Between the case of a hand-held rubber hardness gauge and its presser foot sits a hollow stem, 3,000 a year, which guides the sliding 4 mm spindle and carries up to 12.5 N from the hand, at worst on the foot's edge, 7.55 mm off the axis. Measured outward from a 10.5 mm spot face on the case, it enters an 8 mm hole through 6.5 mm of wall into a 42 mm round bore; a 7 mm stop ring on the spindle must come to rest on its inner end at -7.5 mm; and a bronze bush, 6 mm in diameter and 4 mm long, ends at 18.8 mm, where it also stops the spindle's inward travel. The foot and its 5 mm lock collar share an M10 x 0.75 thread, with the collar's inner face at 1.8 mm and 1 mm of setting each way, in talc and rubber dust.

This stem is a guide, a stop and a screw thread on one axis, so it is turned from 303 stainless bar, which needs no plating on the thread or in the bore.

The spigot is 8.03 mm where it lies in the case wall, a 0.03 mm press, and a 10 mm shoulder sets its depth. Its last millimetre is 7.8 mm and stands inside the bore. There the ring lands on the stem's flat end, clear of the case.

The bush sits at the far end, where it guides the spindle close to the tip and the press in the case can't squeeze it. Between them the bore opens to 4.5 mm, clear of the spindle.

The shoulder is only 0.7 mm high, followed by a 1.3 mm thread relief, so the collar can still move in by 1 mm.

Strength decides nothing: 12.5 N x 7.55 mm = 94 N mm, on a spigot of 45 mm³ section modulus, is about 2 MPa.

The model, in OpenSCAD:

```openscad
// Lower stem.

$fn = 96;

PRESS = 0.03;
EDGE = 0.2;
CASE_BORE = 42;
STEM_HOLE = 8;
SPOT_Y = 27.5;
FOOT_Y = -65;
FOOT_L = 30.7;
STEM_D = 10;
STEM_BORE = 4.5;
SPIGOT_L = 7.5;
BUSH_D = 6;
BUSH_L = 4;
FOOT_PITCH = 0.75;
FOOT_ENGAGED = 12;
FOOT_RELIEF_W = 1.3;
FOOT_SHOULDER = 0.7;
COLLAR_Y = FOOT_Y + FOOT_L;
LOWER_L = FOOT_ENGAGED - SPOT_Y - COLLAR_Y;
WALL_L = SPOT_Y - CASE_BORE / 2;
eps = 0.01;

// A body of revolution about z, from the [diameter, z] corners of its section.
module turned(corners) {
    rotate_extrude()
        polygon([for (c = corners) [c[0] / 2, c[1]]]);
}

// The diameter of the groove in which a thread runs out, to a tenth, halves down.
function relief(d, pitch) = ceil(10 * (d - 1.4 * pitch) - 0.5) / 10;

// The corners of a stem's end: it is pressed only where it lies in the case's wall.
function spigot(length) = [
    [STEM_HOLE - EDGE, -length],
    [STEM_HOLE - EDGE, -WALL_L],
    [STEM_HOLE + PRESS, 2 * EDGE - WALL_L],
    [STEM_HOLE + PRESS, 0]
];

seat = FOOT_SHOULDER;
neck = relief(STEM_D, FOOT_PITCH);

difference() {
    turned([
        [STEM_BORE, -SPIGOT_L],
        each spigot(SPIGOT_L),
        [STEM_D, 0],
        [STEM_D, seat],
        [neck, seat],
        [neck, seat + FOOT_RELIEF_W],
        [STEM_D, seat + FOOT_RELIEF_W],
        [STEM_D, LOWER_L - FOOT_PITCH],
        [STEM_D - 2 * FOOT_PITCH, LOWER_L],
        [STEM_BORE, LOWER_L]
    ]);
    translate([0, 0, LOWER_L - BUSH_L])
        cylinder(d = BUSH_D, h = BUSH_L + eps);
}
```
